- Closes the driven end of a covered ball-screw slide and takes the screw's thrust: 400 N, 800 N peak.
- Datum: the bed's end face, on its centre line at the underside; y across, z up.
- Bed, 150 mm wide: M4 threads at (±69, 6), 4 mm dowels at (±48, 6).
- Screw axis at z = 27: a bearing pair, 28 mm outside and 16 mm long, clamped by the motor housing's 28 mm spigot.
- Motor housing, 80 mm wide: M4 screws at (±24, 17) and (±24, 37). Its lead leaves at (-34, 22).
- Side strips: M3 at (±71, 18) and (±71, 29).
- Cover underside at z = 50; M3 screws at y = ±57, 8 mm out from the bed.
- Rubber pads of 10 mm on the inner face at (±30, 42).
- Also hold an outward nine-pin D-sub socket for motor and sensor leads.
- 60 a year, dusty rooms.

Thrust, wiring and the cover all meet here. One milled block of 6061-T6, 150 x 50 x 30 mm, serves them from three sides.

The bearings enter a 28 mm seat, 20 mm deep from outside. That holds the 16 mm pair and 4 mm for spigot and shim, and the last 10 mm of the block forms the ledge behind them. A reamed hole and a slot fit the bed's dowels, so their spacing may vary slightly.

The D-sub stands upright at y = 56. Its 31 mm flange would not fit lengthwise in the 28 mm between the housing at 40 mm and the strip screws' counterbores, which begin at 68 mm.

The motor lead comes in on the other side. A groove 7 mm wide and 14 mm deep in the inner face takes it under the screw to the socket, where the cover and bed protect it. Deep counterbores let 20 mm screws reach the bed and strips.

The model, in CadQuery:

```python
"""Motor end block."""

import math
import cadquery as cq


def corners(u, v):
    return [(a * u, b * v) for a in (-1, 1) for b in (-1, 1)]


PITCH = {3: 0.5, 4: 0.7, 5: 0.8, 6: 1, 8: 1.25}
CLEARANCE = {3: 3.4, 4: 4.5, 5: 5.5, 6: 6.6, 8: 9}
COUNTERBORE = {3: 6, 4: 8, 5: 9.5, 6: 11, 8: 14}
STRETCH = {3: 2, 4: 3, 8: 3}  # under a thin flange a thread's mouth is drilled clear so deep, and the screw stretches over more than its diameter
PIN_PLAY, PIN_SLACK, PIN_LEAD_IN = 0.02, 1, 0.3  # a dowel's slot is so much wider and longer than the dowel
BEARINGS = {"7001": (12, 28, 8)}
LEAD_IN = 0.5
DSUB_WINDOW, DSUB_SCREWS = (20.5, 11.4), (-12.5, 12.5)  # DE-9 cut-out, IEC 60807-3 size E
LEAD_HOLE = 6
THRUST_SEAT, THRUST_CLEAR, THRUST_SPIGOT = BEARINGS["7001"][1], 23, 4
THRUST_PAIR = 2 * BEARINGS["7001"][2]
THRUST_DEPTH = THRUST_PAIR + THRUST_SPIGOT
SLIDE_SCREWS = corners(24, 10)
BED_L = 470
SLIDE_W = 150
END_T = 30
END_H = 50
SCREW_Z = 27
END_SCREWS, END_DOWELS, END_SUNK = [(-69, 6), (69, 6)], [(-48, 6), (48, 6)], 18
STRIP_T = 8
STRIP_SCREWS = (18, 29)
STRIP_Y = (SLIDE_W - STRIP_T) / 2
SOCKET_AT = (56, 25)
LEAD_GROOVE, GROOVE_W, GROOVE_DEPTH = [(-34, 22), (-34, 16), (-22, 6), (22, 6), (38, 19), (56, 22)], 7, 14
COVER_SCREWS = corners(243, 57)
STRIP_ENDS = [(y, z) for y in (-STRIP_Y, STRIP_Y) for z in STRIP_SCREWS]

# Workplanes on the faces; those of the outer face and the top point into the block
OUTER = cq.Workplane("YZ", origin=(-END_T, 0, 0))
INNER = cq.Workplane("YZ")
TOP = cq.Workplane(cq.Plane(origin=(0, 0, END_H), xDir=(1, 0, 0), normal=(0, 0, -1)))


def drilled(part, face, points, d, depth):
    return part.copyWorkplane(face).pushPoints(points).circle(d / 2).cutBlind(depth)


def tapped(part, face, points, m, depth):
    """A thread at its major diameter; a blind one is drilled two pitches further."""
    part = drilled(part, face, points, m, depth)
    return drilled(part, face, points, m - PITCH[m], depth + 2 * PITCH[m])


def counterbored(part, face, points, m, through, sunk):
    part = drilled(part, face, points, COUNTERBORE[m], sunk)
    return drilled(part, face, points, CLEARANCE[m], through)


def end_block():
    """Its inner face is at x = 0, its outer at -END_T."""
    end = cq.Workplane("XY").box(END_T, SLIDE_W, END_H).translate((-END_T / 2, 0, END_H / 2))
    end = counterbored(end, OUTER, END_SCREWS, 4, END_T, END_SUNK)
    end = counterbored(end, OUTER, STRIP_ENDS, 3, END_T, END_SUNK)

    # Slips over two dowels: a reamed hole takes the first, and a slot that points at it the second, so that their distance may scatter
    hole, slot = END_DOWELS
    d, depth = 4, 7
    end = drilled(end, INNER, [hole], d, -depth)
    end = drilled(end, INNER, [hole], d - 0.2, -(depth + 1))
    end = end.copyWorkplane(INNER).pushPoints([slot]).slot2D(d + PIN_SLACK, d + PIN_PLAY).cutBlind(-depth)
    mouths = cq.selectors.BoxSelector((-0.1, -55, 1), (0.1, 55, 12))
    end = end.faces(">X").edges(mouths).chamfer(PIN_LEAD_IN)

    # A thread that starts at the floor of a clearance hole; its depth counts from the face
    cover_screws = [(x + BED_L / 2, y) for x, y in COVER_SCREWS if x < 0]
    end = tapped(end, TOP, cover_screws, 3, STRETCH[3] + 6)
    return drilled(end, TOP, cover_screws, CLEARANCE[3], STRETCH[3])


def make_motor_end():
    axis = [(0, SCREW_Z)]
    end = end_block()
    end = drilled(end, OUTER, axis, THRUST_CLEAR, END_T)

    # A bored seat with its lead-in
    end = drilled(end, OUTER, axis, THRUST_SEAT, THRUST_DEPTH)
    mouth = cq.selectors.BoxSelector((-END_T - 0.1, -1, SCREW_Z - 1), (-END_T + 0.1, 1, SCREW_Z + 1))
    end = end.faces("<X").edges(mouth).chamfer(LEAD_IN)

    end = tapped(end, OUTER, [(y, SCREW_Z + z) for y, z in SLIDE_SCREWS], 4, 12)

    # A DE-9 window, long along z, with the threads for its two jack screws
    y, z = SOCKET_AT
    length, width = DSUB_WINDOW
    window = cq.Sketch().rect(width, length).vertices().fillet(3).reset()
    end = end.copyWorkplane(OUTER).placeSketch(window.moved(cq.Location((y, z, 0)))).cutBlind(END_T)
    end = tapped(end, OUTER, [(y, z + s) for s in DSUB_SCREWS], 3, 6)

    end = drilled(end, OUTER, [LEAD_GROOVE[0]], LEAD_HOLE, END_T)
    groove = cq.Sketch()
    for (y0, z0), (y1, z1) in zip(LEAD_GROOVE, LEAD_GROOVE[1:]):
        angle = math.degrees(math.atan2(z1 - z0, y1 - y0))
        groove = (
            groove.push([((y0 + y1) / 2, (z0 + z1) / 2)])
            .slot(math.hypot(y1 - y0, z1 - z0), GROOVE_W, angle)
            .reset()
        )
    return end.copyWorkplane(INNER).placeSketch(groove.clean()).cutBlind(-GROOVE_DEPTH)


result = make_motor_end()
```
